- Main beam on the operator's side of a laser tube cutter's bed. It carries one of the two feed rails; cuts must lie within 0.2 mm.
- Datum: first foot (x), tube axis (y), floor (z), in mm. The beam runs from x -85 to 8,240.
- Below, z 245: seven outriggers at x 0 to 6,700, every 1,340, then 8,164; a cross tie.
- Above, z 545: rail pad, y -240 to -325; decks and a chute with M6 screws at y -224.
- Inner face, y -195: nine ribs, three bearing seats.
- Outer face, y -345: portal stub, cover strip, covers with M6 screws at z 269, enclosure stays with M10 at x 7,705 and 8,205, z 358 and 402.
- Plates close both ends.
- Rolling load: half of carriage, chuck and half a bar, 345 kg x 9.81 / 2 = 1,690 N.
- Mass: at most 880 kg.
- 120 a year.

Over eight metres, stock tube does the work of a casting without a pattern. I take 300 x 150 x 10 mm tube in S235, sawn to 8,325 mm, which welds readily to outriggers, ribs and pad.

- **Stiffness:** the widest gap between feet is 1,464 mm. There it sags 1,690 x 1,464³ / (48 x 210,000 x 94,000,000) = 0.006 mm.
- **Wall:** at 10 mm the beam weighs about 545 kg. At 20 mm it would weigh about 1,000 kg, over the limit.
- **Width:** the 20 mm corners leave a flat top of 110 mm, enough for the 85 mm pad and the deck screws beside it. A tube 120 mm wide would leave 80 mm, less than the pad.
- **Threads:** the wall gives M6 ten turns and M10 six, so no nuts are needed inside a closed tube. All 30 threads are cut after welding, because weld shrinkage would shift them.

The model, in CadQuery:

```python
"""Near beam.

x counts from the first foot. y = 0 and z = 0 lie in the middle of the beam's section, which is y -270, z 395 from the tube axis and the floor.
"""

from math import cos, radians
import cadquery as cq

BED_X = (-85, 8240)
BED_Z = 245  # underside of the beams
BEAM_W, BEAM_H, BEAM_WALL, BEAM_Y = 150, 300, 10, 270
COVER_X = -100
COVER_L = 1895
LAST_COVER_L = 2020
COVER_END = COVER_X + 3 * COVER_L + LAST_COVER_L
COVERS = [*((COVER_X + (k + 0.5) * COVER_L, COVER_L) for k in range(3)), (COVER_END - LAST_COVER_L / 2, LAST_COVER_L)]
COVER_SCREW_Z, COVER_SCREW_END = 269, 108
DECK_L = 1340
DECK_SCREW_Y = 224
DECK_SCREW_END = 40
CHUTE_X = 8140
WHEEL_X, WHEEL_PITCH = 2020, 2685
ARM_L = 700
ARM_ANGLE = 13
PIVOT_X = [round(WHEEL_X + k * WHEEL_PITCH - ARM_L * cos(radians(ARM_ANGLE))) for k in range(3)]
DECK_LEAD = 445
END_DECK_L = PIVOT_X[0] - DECK_LEAD - BED_X[0] - 3
DECKS = [(BED_X[0], END_DECK_L), *((PIVOT_X[0] - DECK_LEAD + k * WHEEL_PITCH / 2, DECK_L) for k in range(5))]
BOOTH_X = 7565
STAY_X = (110, 610)
STAY_Z = 380
STAY_FLANGE = 50


def both(size):
    """The two ends of a size that lies about zero."""
    return (-size / 2, size / 2)


def hollow(width, height, wall, start, end):
    """Rectangular tube, EN 10219, drawn along x."""
    plane = cq.Workplane("YZ", origin=(start, 0, 0))
    outside = plane.rect(width, height).extrude(end - start).edges("|X").fillet(2 * wall)
    inside = (
        cq.Workplane("YZ", origin=(start, 0, 0))
        .rect(width - 2 * wall, height - 2 * wall)
        .extrude(end - start)
        .edges("|X")
        .fillet(wall)
    )
    return outside.cut(inside)


def cover_holes(length):
    return (COVER_SCREW_END - length / 2, 0, length / 2 - COVER_SCREW_END)


def deck_holes(length):
    return (DECK_SCREW_END, length - DECK_SCREW_END)


COVER_HOLES_X = [x + dx for x, length in COVERS for dx in cover_holes(length)]
DECK_HOLES_X = [x + dx for x, length in DECKS for dx in deck_holes(length)]
CHUTE_HOLES_X = (20, 75)
STAY_HOLES = [(STAY_FLANGE - 20, z) for z in both(44)]

deck_y = BEAM_Y - DECK_SCREW_Y
cover_z = COVER_SCREW_Z - BED_Z - BEAM_H / 2
stay_z = STAY_Z - BED_Z - BEAM_H / 2

cover_bores = (
    cq.Workplane("XZ", origin=(0, -BEAM_W / 2, 0))
    .pushPoints([(x, cover_z) for x in COVER_HOLES_X])
    .circle(6 / 2)
    .extrude(-BEAM_WALL)
)
deck_bores = (
    cq.Workplane("XY", origin=(0, 0, BEAM_H / 2))
    .pushPoints([(x, deck_y) for x in DECK_HOLES_X + [CHUTE_X + x for x in CHUTE_HOLES_X]])
    .circle(6 / 2)
    .extrude(-BEAM_WALL)
)
stay_bores = (
    cq.Workplane("XZ", origin=(0, -BEAM_W / 2, 0))
    .pushPoints([(BOOTH_X + x + dx, stay_z + dz) for x in STAY_X for dx, dz in STAY_HOLES])
    .circle(10 / 2)
    .extrude(-BEAM_WALL)
)

beam = hollow(BEAM_W, BEAM_H, BEAM_WALL, *BED_X).cut(cover_bores).cut(deck_bores).cut(stay_bores)

result = beam
```
